- Keeps the gears and lever contacts of a pressure gauge closed on one side, so the pointer has no backlash.
- Torque wanted on the pointer shaft: about 0.01 N·mm at zero pressure, never reversing.
- From zero the shaft turns 87° in the unwinding direction and 178° in the winding direction. A knock can take it to stops at 138° and 264°.
- Datum: shaft axis and the front face of the movement's rear plate.
- Shaft: stainless, Ø1.5 seat below a shoulder at 1.75 mm height.
- Anchor: stainless pillar, Ø3 above a step at 1.6 mm height, 7.2 mm from the shaft axis.
- At 1.6 to 1.75 mm height, other parts stay at least 5.4 mm from the shaft axis.
- The shaft can be turned to preload it before the gears mesh.
- Runs dry at -5 to 40 °C, without rubbing on itself. Yearly need: 3,000.

A torque this small, over more than a full turn of travel, calls for a long thin spiral. I coil it from 301 strip, 0.05 x 0.15 mm, and heat-set it. About 132 mm is free to bend.

Wound 270° at zero, it gives 190,000 x 1.56e-6 / 132 x 4.71 = 0.011 N·mm. At the unwinding stop 270 - 138 = 132° remains, so the torque never reverses. At the other stop the strip sees 190,000 x 0.05 x 9.3 / (2 x 132) = 335 MPa, low for spring steel.

The first half turn wraps the shaft's seat and the last wraps the pillar. Both tips are spot-welded there, half a turn from where the strip starts to bend, so the heat doesn't soften the working part.

The turns lie 0.4 mm apart and reach 4.3 mm from the axis. The outermost half turn has 0.15 mm more radius and the tail is bowed to 25 mm radius, to keep the turns apart as they wind; samples must confirm it.

All these are sizes at zero pressure, with the spring already wound 270°, and the program draws it so. It must be heat-set more open, or the outer turns touch as the pressure rises. The set curvature is 4.71 / 132 = 0.036 per mm less than drawn everywhere between the two wraps: the last half turn is set to 4.8 mm radius instead of 4.125 mm, and the tail almost straight.

The part in build123d (millimetres):

```python
"""Hairspring, drawn as it lies at zero pressure.

The origin is on the shaft axis, at the middle of the strip's width: 1.675 mm above the rear plate's front face.
z points away from that plate.
"""

from math import acos, degrees
from build123d import *

COLLET_D = 1.5
PILLAR_D = 3
PILLAR_Y = 7.2
STRIP_T = 0.05
STRIP_W = 0.15
COIL_STEP = 0.2
HALF_TURNS = 17
END_OPEN, BOW_R = 0.15, 25  # a wider last half turn and a bowed tail keep the turns apart from stop to stop
COIL_RADII = [(COLLET_D + STRIP_T) / 2 + k * COIL_STEP for k in range(HALF_TURNS)]
COIL_RADII[-1] += END_OPEN
WRAP_R = (PILLAR_D + STRIP_T) / 2
BOW_TO_SHAFT, BOW_TO_PILLAR = BOW_R - COIL_RADII[-1] - END_OPEN, BOW_R - WRAP_R  # from the bow's centre
BOW_ANGLE = degrees(acos((BOW_TO_SHAFT**2 + BOW_TO_PILLAR**2 - PILLAR_Y**2) / (2 * BOW_TO_SHAFT * BOW_TO_PILLAR)))

with BuildPart() as spring:
    with BuildLine() as path:
        arc = CenterArc((0, 0), COIL_RADII[0], 0, 180)
        for radius in COIL_RADII[1:]:
            arc = JernArc(arc @ 1, arc % 1, radius, 180)
        tail = JernArc(arc @ 1, arc % 1, BOW_R, BOW_ANGLE)
        JernArc(tail @ 1, tail % 1, WRAP_R, 180)
    with BuildSketch(Plane.XZ), Locations((COIL_RADII[0], 0)):
        Rectangle(STRIP_T, STRIP_W)
    sweep(path=path.wire())

result = spring.part
```
